The fuel-level sender of a diesel tank needs a seal under its flange. The flange is 69 mm across and 3 mm thick; it sits on a steel ring of the same diameter with a 40 mm opening, through which a 34 mm float must pass, and five M5 screws on a 54 mm circle draw the two together. The joint sees diesel and its vapour, and 400 seals are used a year.

Diesel swells many rubbers, so I choose NBR. The part is a flat ring, cut from sheet without a die, as 400 a year is a small batch.

It takes the full face of the joint, 69 mm outside and 40 mm inside, so the thin flange is supported on both sides of its screws and doesn't dish. The float still passes with 3 mm all round.

Five 5.5 mm holes clear the M5 screws. They leave 4.3 mm of rubber toward the tank and 4.8 mm toward the outside, so each screw is sealed as well as the opening. The sheet is 1.5 mm thick; tightened to about 1.2 mm it takes up the unevenness of a coated ring.

CAD program (CadQuery, mm):

```python
"""Sender gasket."""

import cadquery as cq

SENDER_CIRCLE = 54
SENDER_GASKET_T = 1.5

CLEARANCE = {2.9: 3.4, 4: 4.5, 4.2: 5, 5: 5.5, 6: 6.6, 8: 9, 10: 11, 12: 13.5}
t = SENDER_GASKET_T
hole = CLEARANCE[5]

result = (
    cq.Workplane("XY")
    .circle(69 / 2)
    .circle(40 / 2)
    .extrude(t)
    .cut(
        cq.Workplane("XY")
        .polarArray(SENDER_CIRCLE / 2, 0, 360, 5)
        .circle(hole / 2)
        .extrude(t)
    )
)
```
